This is the socket for a roughness tester's exchangeable pickup; 1,200 a year. Positions are from the plug's axis and the holder's front face. The plug is 5.97 mm round and 10.5 mm long, with a flat 2.3 mm above the axis and a dimple in it 5.4 mm in. Four sockets for 0.8 mm pins lie 1.75 mm either side, 0.55 below the axis, and 0.85 mm either side, 0.9 above. The plug must enter only upright, click home by hand and resist 23 N mm from the skid. A hinge leaf, 7 mm wide, starts 14.2 mm back with its underside 2.5 mm below the axis, has screw holes 16.3 mm back, 1.9 mm either side, and bends freely from 19 mm. At the end of its stroke a fixed finger, 5.0 to 5.5 mm left, 1.1 mm back and 4 mm up, must raise it 0.5 mm. A slide runs 5.4 mm right.

The holder carries live pins and a close bore, so I mill it from PEEK, which insulates and holds its size. The body is 9 mm wide, which clears slide and finger.

The bore is 6 mm and 10.7 mm deep, so the plug's shoulder seats before its tip, and a 7.6 mm countersink leads it in. A cross hole 2.4 mm back takes a 1.5 mm key pin that lies over the flat. A turned plug is stopped there, long before it reaches the contact pins. Behind it an M3 hole takes a ball plunger. The plunger sits 0.1 mm behind the dimple's centre, so the ball draws the plug inward. Whether it holds 23 N mm is to be tested.

A low shelf at the rear has a slot 7.05 mm wide that aims the hinge leaf, with two screw holes. A fin on the left, sloped at 24 degrees underneath, rides up the finger and ends in a flat 3.5 mm above the axis, which gives the 0.5 mm lift.

The model, in build123d:

```python
"""Pickup holder. Its front face is at x = 30 and the plug's axis at y = 0, z = 7; x runs back, y right and z up."""

from build123d import *

PLAY = 0.2
MILL_R = 2.2
MOUNT_X, MOUNT_Z = (56, 66), (4.7, 8.5)
LEAF_T = 0.2
SKID_SPRING_W = 7
LEAF_SEAT = SKID_SPRING_W + 0.05
SHELF_LIP = 0.6
HOLDER_X, HOLDER_W, HOLDER_Z, SHELF_X, LEAD_IN = (30, 43.5), 9, (1.7, 12.5), 49, 7.6
KEY_PIN_X, KEY_PIN, KEY_PIN_Y = 32.4, (1.5, 8), -3.7  # lies across the plug's flat
DETENT_X = 35.5
DETENT = (3, 4)
SHELF_SCREWS = [(46.3, 1.9), (46.3, -1.9)]
RAMP, RAMP_Y = [(30, 10.5), (32, 10.5), (35.6, 12.1), (35.6, 12.5), (30, 12.5)], -6.2
SMALL = 1.6
PICKUP_Z = 7
BOND = 0.05  # play of bonded seats
PLUG_D = 6
PLUG_L = 10.5
PLUG_FLAT = 2.3
KEY_Z = PICKUP_Z + PLUG_FLAT + 0.05
PLUG_PIN = (0.8, 7)
CONTACTS = [(1.75, -0.55), (0.85, 0.9), (-0.85, 0.9), (-1.75, -0.55)]
UP = (Align.CENTER, Align.CENTER, Align.MIN)
CUT = Mode.SUBTRACT


def corners(x, y):
    return [(x[0], y[0]), (x[1], y[0]), (x[1], y[1]), (x[0], y[1])]


def about(size, middle=0):
    return middle - size / 2, middle + size / 2


FORE = Plane.YZ.location * Rot(0, 180, 0)
KEY_PIN_AT = Location((KEY_PIN_X, KEY_PIN_Y, KEY_Z + KEY_PIN[0] / 2), (-90, 0, 0))

seat = MOUNT_Z[0] - LEAF_T
with BuildPart() as holder:
    with BuildSketch(Plane.XZ) as side:
        Polygon(*corners(HOLDER_X, HOLDER_Z), align=None)
        Polygon(*corners((HOLDER_X[0], SHELF_X), (HOLDER_Z[0], seat + SHELF_LIP)), align=None)
        fillet(side.vertices().sort_by_distance((HOLDER_X[1], seat + SHELF_LIP))[0], 1.7)
    extrude(amount=HOLDER_W / 2, both=True)
    with BuildSketch(Plane.XY.offset(seat)) as slot:
        Polygon(*corners((HOLDER_X[1], MOUNT_X[0]), about(LEAF_SEAT)), align=None)
        fillet(slot.vertices(), MILL_R / 2)
    extrude(amount=HOLDER_Z[1], mode=CUT)
    with BuildSketch(Plane.XZ):
        Polygon(*RAMP, align=None)
    extrude(amount=-RAMP_Y)
    with Locations(Pos(HOLDER_X[0], 0, PICKUP_Z) * FORE):
        CounterSinkHole(PLUG_D / 2, LEAD_IN / 2, PLUG_L + PLAY, 90)
        with Locations(CONTACTS):
            Hole((PLUG_PIN[0] + BOND) / 2)
    with Locations(KEY_PIN_AT):
        Cylinder((KEY_PIN[0] + BOND) / 2, HOLDER_W, align=UP, mode=CUT)
    with Locations((DETENT_X, 0, PICKUP_Z)):
        Cylinder(DETENT[0] / 2, HOLDER_Z[1], align=UP, mode=CUT)
    with Locations(SHELF_SCREWS):
        Hole(SMALL / 2)

result = holder.part
```
